To clamp a drone's 16 mm spray boom, this piece presses it forward into a half-round support that is 16 mm wide and ends 0.5 mm in front of the boom's axis. Two M4 bolts arrive from the front, 14 mm above and 14 mm below that axis, reach 11 mm behind it and pull with 1 kN each. There should be no loose nuts to drop in a field, spray wets it daily, and 400 are needed a year.

With nuts ruled out, the bolts must thread into the piece itself, so it has to be metal and thick enough to hold them. A milled 6061 block does it, anodised against the spray.

It starts 0.5 mm behind the boom's axis and ends at 14 mm. That leaves a 1 mm gap to the support, so the bolts' pull goes into the boom. The M4 threads run right through the 13.5 mm, and the bolts engage 10.5 mm of them, more than twice their diameter.

The 16 mm half-round seat leaves 6 mm of metal behind the boom. Each bolt's 1 kN acts about 10 mm from the centre of pressure on its half of the seat. That is 10 N·m on a 16 × 6 mm section, or 104 MPa, against a yield of about 276 MPa.

The block is 16 mm wide like the support, and 42 mm high to carry the bolts. Its upper and lower outer edges are chamfered by 2 mm, as hands and hoses pass there.

The model, in CadQuery:

```python
"""Boom cap. Stands clear of the saddle, so that its two bolts squeeze the boom."""

import cadquery as cq

BOOM_D = 16
SADDLE_W = 16
SADDLE_H = 42
SADDLE_GAP = 0.5
SADDLE_CAP_L = 14
SADDLE_BOLT_Z = 14

boom = cq.Workplane("YZ").circle(BOOM_D / 2).extrude(SADDLE_W, both=True)
bolts = (
    cq.Workplane("XZ")
    .pushPoints([(0, -SADDLE_BOLT_Z), (0, SADDLE_BOLT_Z)])
    .circle(4 / 2)
    .extrude(-SADDLE_CAP_L)
)

result = (
    cq.Workplane("XY", origin=(0, SADDLE_GAP, 0))
    .box(SADDLE_W, SADDLE_CAP_L - SADDLE_GAP, SADDLE_H, centered=(True, False, True))
    .edges("|X and >Y")
    .chamfer(2)
    .cut(boom)
    .cut(bolts)
)
```
